A U-shaped lever rocks round a circuit breaker and switches it by hand. Please design its pivot; each lever needs two, one per leg.

The datum is the outer face of the steel cheek that carries the pivot. An M4 thread runs 3.7 mm inward from this face, and the breaker's housing stands 6.1 mm inward. Outside the cheek lies the lever's leg, 3 mm thick with a 6 mm hole. It must turn freely through 45°, with 0.4 mm of play along the axis, and must not come off. The pivot is fitted from outside with a screwdriver.

If a breaker contact has welded and someone hauls on the handle, one pivot takes up to 1.4 kN across its axis, at the middle of the leg. The joint is greased and works indoors. With 20,000 units a year, we need 40,000 pivots.

One shouldered screw can be bearing, spacer and fastener together. At 40,000 a year it is cold headed from boron steel wire, which wastes little metal, and then hardened.

The shoulder is 5.9 mm across, for 0.1 mm of play in the leg's hole. It is 3.4 mm long, so that it can seat on the cheek and still leave the 3 mm leg its 0.4 mm. The 9 mm head overlaps the hole by 1.5 mm all round.

The M4 shank is 5 mm long. It passes right through the 3.7 mm thread and ends 1.1 mm short of the breaker.

A neck under the shoulder, 2.9 mm across and 1 mm long, lets the shoulder seat. A rolled thread stops about one pitch, 0.7 mm, short of the shoulder, while the cheek's thread starts right at its face. With a plain shank the screw would jam there and leave the leg 1.1 mm of play. The neck is turned before the thread is rolled. This leaves 2.7 mm of thread in the cheek, nearly four turns.

Hardening is for the welded contact. With the leg at the outer end of its play, 1.4 kN acts 1.9 mm from the cheek and tries to tip the shoulder about its edge. This pulls the thread with 1,400 × 1.9 / 2.95 = 900 N. The screw must be tightened beyond that, or the shoulder would lift. A torque of 1.2 N m gives about 1.2 / (0.2 × 0.004) = 1,500 N. The 3 N m usual for an M4 screw of class 8.8 would overstrain the neck.

On the neck's 6.6 mm², 1.5 kN of pull and 1.4 kN of shear make 227 and 212 MPa, together √(227² + 3 × 212²) = 432 MPa, so the screw is hardened to class 8.8, which yields at 640 MPa.

The rocking leg drags on the screw both ways and can work it loose. The thread therefore gets threadlocker, and is kept free of grease until that has set. A slot 1.2 mm wide takes the screwdriver.

The model, in FreeCAD:

```python
"""Bail screw."""

import FreeCAD as App
import Part
from FreeCAD import Vector

PLAY = 0.2
BAIL_T = 3
PIVOT_D = 6
PIVOT_SHANK = 4
PIVOT_HEAD = 9
SCREW_HEAD_H = 2.4
SCREW_L = 5
NECK_D = 2.9  # under the shoulder, where the rolled thread runs out
NECK_L = 1
SCREW_SLOT = 1.2
BAIL_PIVOT_L = BAIL_T + 2 * PLAY

shoulder = (PIVOT_D - PLAY / 2) / 2
length = BAIL_PIVOT_L

shank, top = PIVOT_SHANK / 2, length + SCREW_HEAD_H

tip = Part.makeCone(shank - 0.5, shank, 0.5, Vector(0, 0, -SCREW_L))
thread = Part.makeCylinder(shank, SCREW_L - 0.5 - NECK_L, Vector(0, 0, 0.5 - SCREW_L))  # M4, fitted with threadlocker
neck = Part.makeCylinder(NECK_D / 2, NECK_L, Vector(0, 0, -NECK_L))
pivot = Part.makeCylinder(shoulder, length)

head = Part.makeCylinder(PIVOT_HEAD / 2, SCREW_HEAD_H, Vector(0, 0, length))
rim = [e for e in head.Edges if e.CenterOfMass.z > top - 0.1]
head = head.makeFillet(0.8, rim)

screw = tip.multiFuse([thread, neck, pivot, head]).removeSplitter()

slot = Part.makeBox(
    PIVOT_HEAD + 1, SCREW_SLOT, SCREW_SLOT,
    Vector(-(PIVOT_HEAD + 1) / 2, -SCREW_SLOT / 2, top - SCREW_SLOT),
)
screw = screw.cut(slot)

result = screw
Part.show(result)
```
